An operator parks a 1.2 kg control pendant beside a cell's post, and lifts it off with one hand. The post's rear face is 40 mm wide with a groove for M6 nuts down its middle, free from 130 mm below the pendant's studs to 240 mm above them. A pane begins 12 mm to one side of the groove's middle. On the other side, the pendant's back must lie in a plane 43 mm from that middle, at right angles to the post's face. Its two studs stand at one height, 85 and 165 mm behind the post's face, with necks 8 mm thick and 3.2 mm long under 15 mm conical heads. Somebody may press down at the studs with 100 N. Twenty are needed a year.

The pendant's plane is square to the post's face, so one bend does the job: a 53 mm foot on the post and a 195 mm leg for the pendant. The 3.2 mm necks call for 3 mm sheet. I use DC01 steel, laser-cut, bent once and powder coated.

Two slots 8.6 mm wide, open at the top, let the studs drop in. They are 35 mm deep, so a bump does not throw the pendant out, and they flare to 22 mm at the mouth, so the operator need not aim. The heads' cones then keep the pendant from lifting off the sheet by more than a few tenths of a millimetre.

The holder is 150 mm high, with its two M6 screws 100 mm apart. A downward push of 100 N at the studs acts 125 mm from the post, which makes 12.5 N m, or 125 N over the screws' 100 mm. But the leg stands 41.5 mm to the side of the screws and pries the foot about its edge, 10 mm beyond them, so the upper screw is pulled with up to 125 x 51.5 / 10, about 640 N. An M6 screw carries thousands. The foot runs 10 mm past the groove's middle and stops 2 mm short of the pane.

The leg's two free corners stand bare where the operator's hand goes whenever the pendant is off. Left square, they would be sharp points of 3 mm sheet, so I round them to 10 mm, which leaves 9 mm of straight edge beside the far slot's mouth. All cut edges are broken before coating.

The part in CadQuery (millimetres):

```python
"""Pendant holder. It lies with its foot on the post's face, z = 0, and z runs back from the post; y points up, from the holder's middle.
The groove's middle is at x = 10, the pendant's back at x = 53, and the studs at y = 44."""

import cadquery as cq

POST = 40
BAY_X = -213  # middle of the post's groove, measured in the cell like PENDANT_AT
PENDANT_AT = (-256, 165, 1396)
PENDANT_STUD = (40, 48)
HOLDER_Z, HOLDER_H, HOLDER_T, HOLDER_END, HOLDER_SCREW = 1400, 150, 3, 235, 50
HOLDER_SLOT = 8.6
HOLDER_MOUTH = (22, 14)
CLEAR = {3: 3.4, 4: 4.5, 5: 5.5, 6: 6.6, 8: 9, 10: 11}

HOLDER_FOOT, HOLDER_LEG = BAY_X + 10 - PENDANT_AT[0], HOLDER_END - POST
bend = 2.5 * HOLDER_T  # outer radius: an angle bent at one and a half thicknesses

seat = PENDANT_AT[2] + PENDANT_STUD[1] - 4 - HOLDER_Z
leg = cq.Plane.named("YZ", origin=(HOLDER_FOOT, 0, 0))

holder = (
    cq.Workplane("XZ")
    .moveTo(0, 0)
    .lineTo(HOLDER_FOOT - bend, 0)
    .tangentArcPoint((HOLDER_FOOT, bend), relative=False)
    .lineTo(HOLDER_FOOT, HOLDER_LEG)
    .lineTo(HOLDER_FOOT - HOLDER_T, HOLDER_LEG)
    .lineTo(HOLDER_FOOT - HOLDER_T, bend)
    .tangentArcPoint((HOLDER_FOOT - bend, HOLDER_T), relative=False)
    .lineTo(0, HOLDER_T)
    .close()
    .extrude(HOLDER_H / 2, both=True)
)

screws = (
    cq.Workplane("XY")
    .pushPoints([(10, s * HOLDER_SCREW) for s in (-1, 1)])
    .circle(CLEAR[6] / 2)
    .extrude(HOLDER_T)
)
holder = holder.cut(screws)

studs = [(seat + 30, PENDANT_AT[1] - POST + s * PENDANT_STUD[0]) for s in (-1, 1)]
holder = holder.cut(cq.Workplane(leg).pushPoints(studs).slot2D(60, HOLDER_SLOT).extrude(-HOLDER_T))  # the pendant's studs drop in

wide, deep = HOLDER_MOUTH
for _, y in studs:
    mouth = [
        (HOLDER_H / 2, y + wide / 2),
        (HOLDER_H / 2 - deep, y + HOLDER_SLOT / 2),
        (HOLDER_H / 2 - deep, y - HOLDER_SLOT / 2),
        (HOLDER_H / 2, y - wide / 2),
    ]
    holder = holder.cut(cq.Workplane(leg).polyline(mouth).close().extrude(HOLDER_T, both=True))

holder = holder.faces(">Z").edges("|X").fillet(10)  # the leg's free corners, where the hand goes; all cut edges are broken before coating

result = holder
```
